Everything the robot arm does ends in this part: 433 N m at peak, into a pedestal. 1,000 a year, indoors, IP54.

From the sole, z = 0:
- Pedestal: four M8 screws with washers on a 170 mm circle, on the diagonals, fitted from above; 6 mm pins at 97 mm radius, 45° and 225°.
- Top, at z = 92: a spigot 129.9 mm across enters 12 mm and squeezes a 1.5 mm O-ring. Sixteen radial M5 countersunk screws hold it, 5.4 mm down, from 11.25°. A 5 mm pin stands at 59.7 mm radius, −90°. An 11 mm rubber band covers the screws on a 149.6 mm seat; the skin above is 151 mm.
- Side, facing +y at y = 100, z = 33: a connector with a 47 × 32 mm flange, a 23.6 mm body and four M3 screws on 38 × 23 mm.
- Below: a 1.5 mm sheet cover, four M3 screws at 72 mm radius on the diagonals.

Wires run from the connector up the middle. An M4 earth screw is needed inside.

The foot is a hollow flare, 210 mm across at the sole and 151 mm at the collar. Its room widens all the way down, so it can be gravity die cast in A356 without a core. Walls are mostly 7 to 9 mm, and 5 mm over the hollow behind the connector.

Tilting about the sole's edge, 433 N m pulls hardest along a diagonal, where the one far bolt takes about 433 × 0.19 / (0.19² + 2 × 0.105² + 0.02²) = 1400 N, little for an M8.

Each bolt stands in a wedge-shaped recess that opens outward and upward, so a key reaches it from above. Under its washer the land is 13.8 mm thick.

The socket's floor is 6 mm thick, with a 108 mm opening for the wires, and carries the earth thread. The connector gets a flat pad with a 12 mm wall for its threads.

One pin has a round hole and the other a slot with 2 mm of run, so the pins locate without fighting each other. Socket and sole are turned; paint protects the rest, except a spot 10 mm across round the earth thread, under the socket's floor, which must stay bare for the lug.

The part in CadQuery (millimetres):

```python
"""Foot."""

import math
import cadquery as cq

SHOULDER_HEIGHT = 176.5
GAP = 1  # between the two links at a turning seam
DRAW = 0.1  # a seam screw's thread lies this much nearer the collar's end than its countersink, so it draws the spigot home
LEAD = 0.5  # lead-in chamfer
PITCH = {3: 0.5}
CLEAR = {8: 9}
CONE_HEAD, CONE_EDGE = {5: 9.2}, 0.2  # DIN 965

# A collar with a socket, the spigot that goes into it, and the band over their countersunk radial screws.
SEAM_R, SEAM_BAND = 75.5, 11
SEAM_SEAT = 74.8  # radius under the band
SEAM_BORE = 65  # socket radius
SEAM_DEPTH = 12
SEAM_FLOOR = 6  # thickness of the socket's floor
SEAM_RING = 55  # inner radius of the spigot
SEAM_SCREW, SEAM_SCREWS = 5, 16  # thread, count
SEAM_DOWEL = 5  # diameter
SCREW_Z = DRAW - SEAM_BAND / 2
HEAD_R = SEAM_SEAT - 0.05
COUNTERSINK = CONE_HEAD[SEAM_SCREW] + 2 * (SEAM_SEAT - HEAD_R + CONE_EDGE) + DRAW
DOWEL_R = (SEAM_BORE + SEAM_RING) / 2 - 0.3

NECK_Z = 83.5
FOOT_R, FOOT_RIM, FLARE_R, FLARE_MID = 105, 15, 100, (82, 47)
FOOT_HEIGHT = SHOULDER_HEIGHT - NECK_Z - GAP
FOOT_WALL = 8
BOLT_R, BOLTS = 85, (45, 135, 225, 315)  # four M8 on a circle of 170
RECESS_R, RECESS_DRAFT, RECESS_ANGLE = 9.3, 1.4, 36  # a recess is round about its bolt, and wider by the draft at its top
WASHER_SEAT = (18, 1.2)  # spot face for an ISO 7089 washer
LOCATING_R, LOCATING_PIN, LOCATING_DEPTH, LOCATING_SLOT = 97, 6, 8, 2  # an H7 hole and a slot in the sole, for two ISO 2338 pins in the table
EARTH_R = 60
EARTH_ANGLE = 90
EARTH_SCREW = 4
PAD_Y, PAD_HALF, PAD_TOP, PLUG_Z, PLUG_HOLE, PLUG_SCREWS = 100, 25, 51, 33, 24, (19, 11.5)
PAD_WALL = 12
FLOOR_LEDGE = 5
FLOOR_PLATE_R = 96
FLOOR_SCREW_R = 72


def polar(r, angle):
    return r * math.cos(math.radians(angle)), r * math.sin(math.radians(angle))


def turn(points, z=0):
    """Revolves a profile of (r, z) corners about the z axis."""
    return cq.Workplane("XZ", origin=(0, 0, z)).polyline(points).close().revolve()


def tapped(thread, depth):
    """The room of a blind tapped hole, up from the origin: depth is that of the thread."""
    pitch = PITCH[thread]
    r, end = (thread - pitch) / 2, depth + 2 * pitch
    return turn([(0, 0), (thread / 2, 0), (thread / 2, depth), (r, depth), (r, end), (0, end + 0.6 * r)])


def wedge_outline(angle, r, z):
    """A bolt recess, or the land round it: round about the bolt, with flanks that open outward."""
    x, y = polar(r, 90 + RECESS_ANGLE)
    dx, dy = polar(FOOT_R - BOLT_R + 20, RECESS_ANGLE)
    outline = (
        cq.Workplane("XY")
        .moveTo(x, y)
        .threePointArc((-r, 0), (x, -y))
        .lineTo(x + dx, -y - dy)
        .lineTo(x + dx, y + dy)
        .close()
    )
    return outline.val().moved(cq.Location((0, 0, 0), (0, 0, 1), angle) * cq.Location((BOLT_R, 0, z)))


def wedge(angle, r, bottom, top, draft):
    return cq.Solid.makeLoft([wedge_outline(angle, r, bottom), wedge_outline(angle, r + draft, top)], True)


def foot_outside():
    neck_z = FOOT_HEIGHT - SEAM_BAND
    flare = cq.Edge.makeTangentArc(
        cq.Vector(SEAM_R, 0, neck_z), cq.Vector(0.03, 0, -1), cq.Vector(FLARE_R, 0, FOOT_RIM)
    ).positionAt(0.5)
    outside = (
        cq.Workplane("XZ")
        .polyline([
            (SEAM_R, neck_z), (SEAM_R - 0.2, FOOT_HEIGHT), (0, FOOT_HEIGHT), (0, 0),
            (FOOT_R, 0), (FOOT_R - 0.5, FOOT_RIM), (FLARE_R, FOOT_RIM),
        ])
        .threePointArc((flare.x, flare.z), (SEAM_R, neck_z))
        .close()
        .revolve()
    )
    for a in BOLTS:  # the recesses run out under the band
        outside = outside.cut(wedge(a, RECESS_R, FOOT_RIM, FOOT_HEIGHT + 2, RECESS_DRAFT))
    pad = (  # connector pad
        cq.Workplane("XZ", origin=(0, PAD_Y, 0))
        .polyline([(-PAD_HALF - 1, FOOT_RIM - 2), (PAD_HALF + 1, FOOT_RIM - 2), (PAD_HALF, PAD_TOP), (-PAD_HALF, PAD_TOP)])
        .close()
        .extrude(30)
    )
    return outside.union(pad)


def floor_recess():
    """The recess in the sole, which keeps clear of the bolts' lands."""
    disc = cq.Face.makeFromWires(cq.Wire.makeCircle(FLOOR_PLATE_R, cq.Vector(0, 0, 0), cq.Vector(0, 0, 1)))
    disc = disc.moved(cq.Location((0, 0, -2), (0, 0, 1), BOLTS[0]))  # the circle starts within a land
    lands = [cq.Face.makeFromWires(wedge_outline(a, RECESS_R - 1, -2)) for a in BOLTS]
    outline = disc.cut(*lands).Faces()[0]
    outline = outline.fillet2D(2, [v for v in outline.Vertices() if v.Center().Length > BOLT_R])
    return cq.Solid.extrudeLinear(outline, cq.Vector(0, 0, FLOOR_LEDGE + 2), 2)


def foot_room():
    ceiling = FOOT_HEIGHT - SEAM_DEPTH - SEAM_FLOOR
    room = turn([
        (0, -1), (FLARE_R - 5, -1), (FLARE_R - FOOT_WALL - 1, FOOT_RIM - 2),
        (FLARE_MID[0] - FOOT_WALL, FLARE_MID[1] - 2), (SEAM_R - FOOT_WALL, ceiling), (0, ceiling),
    ])
    for a in BOLTS:
        room = room.cut(wedge(a, RECESS_R + FOOT_WALL, -2, ceiling + 1, 2.5))
    core = (  # the pad is cored from behind
        cq.Workplane("XY", origin=(0, (PAD_Y - PAD_WALL) / 2, FOOT_RIM - 5))
        .placeSketch(cq.Sketch().rect(2 * (PAD_HALF - 6), PAD_Y - PAD_WALL).vertices().fillet(4))
        .extrude(PAD_TOP - FOOT_RIM, taper=2)
    )
    return room.union(core).union(floor_recess())


def cut_socket(body):
    """Socket, band seat, screw holes and dowel hole of a collar."""
    bottom = -SEAM_DEPTH - SEAM_FLOOR - 0.5
    body = body.cut(turn([
        (0, 1), (SEAM_BORE + LEAD, 1), (SEAM_BORE + LEAD, 0), (SEAM_BORE, -LEAD), (SEAM_BORE, -SEAM_DEPTH),
        (SEAM_RING - 1, -SEAM_DEPTH), (SEAM_RING - 1, bottom), (0, bottom),
    ], FOOT_HEIGHT))
    body = body.cut(turn([(SEAM_SEAT, -SEAM_BAND), (SEAM_R + 1.5, -SEAM_BAND), (SEAM_R + 1.5, 1), (SEAM_SEAT, 1)], FOOT_HEIGHT))

    r, depth = SEAM_SCREW / 2 + DRAW, SEAM_SEAT - SEAM_BORE + 1
    screw = (
        turn([(0, 0), (COUNTERSINK / 2, 0), (r, COUNTERSINK / 2 - r), (r, depth), (0, depth)])
        .rotate((0, 0, 0), (0, 1, 0), -90)
        .translate((SEAM_SEAT, 0, FOOT_HEIGHT + SCREW_Z))
    )
    for k in range(SEAM_SCREWS):
        body = body.cut(screw.rotate((0, 0, 0), (0, 0, 1), (k + 0.5) * 360 / SEAM_SCREWS))

    return (
        body.copyWorkplane(cq.Workplane("XY", origin=(0, 0, FOOT_HEIGHT - SEAM_DEPTH)))
        .pushPoints([(0, -DOWEL_R)])
        .hole(SEAM_DOWEL + 0.03, SEAM_FLOOR + 0.6)
    )


foot = cut_socket(foot_outside().cut(foot_room()))

# bolts and their washers
foot = (
    foot.copyWorkplane(cq.Workplane("XY", origin=(0, 0, FOOT_RIM)))
    .pushPoints([polar(BOLT_R, a) for a in BOLTS])
    .cboreHole(CLEAR[8], *WASHER_SEAT)
)

# plug and its screws
foot = (
    foot.copyWorkplane(cq.Workplane("ZX", origin=(0, PAD_Y, PLUG_Z)))
    .pushPoints([(0, 0)])
    .hole(PLUG_HOLE, PAD_WALL + 3)
)
pad_screw = tapped(3, 7).rotate((0, 0, 0), (1, 0, 0), 90)
for x in (1, -1):
    for z in (1, -1):
        foot = foot.cut(pad_screw.translate((x * PLUG_SCREWS[0], PAD_Y, PLUG_Z + z * PLUG_SCREWS[1])))

# floor screws
for a in BOLTS:
    foot = foot.cut(tapped(3, 7.5).translate((*polar(FLOOR_SCREW_R, a), FLOOR_LEDGE)))

# earth screw
foot = (
    foot.copyWorkplane(cq.Workplane("XY", origin=(0, 0, FOOT_HEIGHT - SEAM_DEPTH)))
    .pushPoints([polar(EARTH_R, EARTH_ANGLE)])
    .hole(EARTH_SCREW, SEAM_FLOOR + 1)
)

# locating hole and slot
pin_r, pin_end = LOCATING_PIN / 2, LOCATING_DEPTH + 1
locating_hole = turn([(0, 0), (pin_r, 0), (pin_r, pin_end), (0, pin_end + 0.6 * pin_r)])
foot = foot.cut(locating_hole.translate((*polar(LOCATING_R, BOLTS[0]), 0)))
locating_slot = (
    cq.Workplane("XY")
    .pushPoints([polar(LOCATING_R, BOLTS[2])])
    .slot2D(LOCATING_SLOT + LOCATING_PIN, LOCATING_PIN, BOLTS[2])
    .extrude(LOCATING_DEPTH)
)
foot = foot.cut(locating_slot)

result = foot
```
